- Carries the hollow neck post on which a robot's head turns.
- Hangs under a flat deck; datum is the deck's underside, z = 0, on the neck's axis. Three 3.4 mm holes in the deck, on a 41 mm circle.
- Post: 20 mm, in two bearings of 20 x 32 x 7. The upper bearing is already on the post when it goes in from above, and ends up with its top at z = 2, inside a hole in the deck. A ring on the post holds the lower one from below.
- A servo's flat side stands 25.7 mm from the axis.
- The post ends at z = -24, its ring included, and cables leave it there.
- Load: a visitor pushes the screen with 20 N, 111 mm above z = 0.
- Inside the torso, out of sight; 200 needed a year.

A push high above the deck makes bearing distance the main question. I use most of the depth: 21 mm, which puts the bearings' middles 16 apart. The 20 N push then loads the upper one with about 160 N and the lower with about 140, far below what bearings of this size stand.

Both seats have to be in line, so the housing is turned from 6061 bar. The lower seat is a light press fit. The upper one is 0.03 mm loose, for retaining compound, since its bearing slides in with the post and couldn't be pressed without loading its balls. It is only 5 deep, as the bearing stands 2 mm proud. A 28 mm bore between the seats gives both rings a shoulder.

The flange is 48 across, which clears the servo by 1.7 mm, and 11 thick, enough for three blind M3 threads 7.5 deep with their drill points. Below it the body steps down to 38, which leaves a 3 mm wall round the lower bearing. It stays uncoated.

CAD program (build123d, mm):

```python
"""Neck housing."""

import functools
import math
from build123d import *

Z = Vector(0, 0, 1)
PITCH = {2: 0.4, 2.5: 0.45, 3: 0.5, 4: 0.7, 5: 0.8}  # ISO 261 coarse threads
BEARINGS = {"608": (8, 22, 7), "6801": (12, 21, 5), "6804": (20, 32, 7)}  # ISO 15: bore, outside, width
LEAD_IN = 0.4
RING_PRESS = 0.012
GLUE_GAP = 0.03


def seat(name, press=RING_PRESS):
    """Bore and depth that hold a bearing's outer ring. Shafts are nominal: an ISO 492 bore of 20 mm is up to 0.010 under, a light press."""
    return BEARINGS[name][1] - press, BEARINGS[name][2]


HOUSING_D = 48
HOUSING_PCD = 41
NECK_HOUSING_L = 21
NECK_BEARING_UP = 2


def polar(r, angle):
    return r * math.cos(math.radians(angle)), r * math.sin(math.radians(angle))


def circle(pcd, count, start=0, z=0):
    return [(*polar(pcd / 2, start + 360 * k / count), z) for k in range(count)]


HOUSING_HOLES = circle(HOUSING_PCD, 3, 60)
HOUSING_THREAD = 7.5
BASE = (Align.CENTER, Align.CENTER, Align.MIN)
CUT = Mode.SUBTRACT


def bosses(d, points, way, length, mode=Mode.ADD):
    with Locations(*[Plane(Vector(p), z_dir=way) for p in points]):
        Cylinder(d / 2, length, align=BASE, mode=mode)


def cones(d0, d1, points, way, length, mode=Mode.ADD):
    with Locations(*[Plane(Vector(p), z_dir=way) for p in points]):
        Cone(d0 / 2, d1 / 2, length, align=BASE, mode=mode)


def holes(d, points, way, depth):
    bosses(d, points, way, depth, CUT)


def drilled(d, points, way, depth):
    """Blind holes that end in a 118 degree point."""
    holes(d, points, way, depth)
    cones(d, 0, [Vector(p) + way * depth for p in points], way, 0.3 * d, CUT)


def tapped(size, points, way, depth):
    """Blind threads, drilled three pitches deeper."""
    drilled(size - PITCH[size], points, way, depth + 3 * PITCH[size])
    holes(size, points, way, depth)


def turned_outline(outside, inside=(), z=0, edge=LEAD_IN):
    """Half section (r, z) from steps (diameter, length), counted up from z; outer corners are chamfered, but not beside narrow grooves."""
    walls = []
    for steps in (outside, inside or [(0, sum(length for _, length in outside))]):
        walls.append([])
        at = z
        for d, length in steps:
            walls[-1] += [Vector(d / 2, at), Vector(d / 2, at + length)]
            at += length
    ring, points = walls[0] + walls[1][::-1], []
    for a, b, c in zip(ring[-1:] + ring[:-1], ring, ring[1:] + ring[:1]):
        sharp = (b - a).cross(c - b).Z > 0 and b.X > 0 and min((b - a).length, (c - b).length) >= 2 * edge
        points += [b + (a - b).normalized() * edge, b + (c - b).normalized() * edge] if sharp else [b]
    return [(p.X, p.Y) for p in points]


def turn(outline):
    with BuildSketch(Plane.XZ) as section:
        Polygon(*outline, align=None)
    revolve(section.sketch, Axis.Z)


NECK_HOUSING = turned_outline([(HOUSING_D - 10, NECK_HOUSING_L - 11), (HOUSING_D, 11)],
                              [seat("6804"), (28, NECK_HOUSING_L + NECK_BEARING_UP - 2 * BEARINGS["6804"][2]), (seat("6804", -GLUE_GAP)[0], BEARINGS["6804"][2] - NECK_BEARING_UP)], -NECK_HOUSING_L)


@functools.cache
def make_neck_housing():
    with BuildPart() as housing:
        turn(NECK_HOUSING)
        tapped(3, HOUSING_HOLES, -Z, HOUSING_THREAD)
    return housing.part


result = make_neck_housing()
```
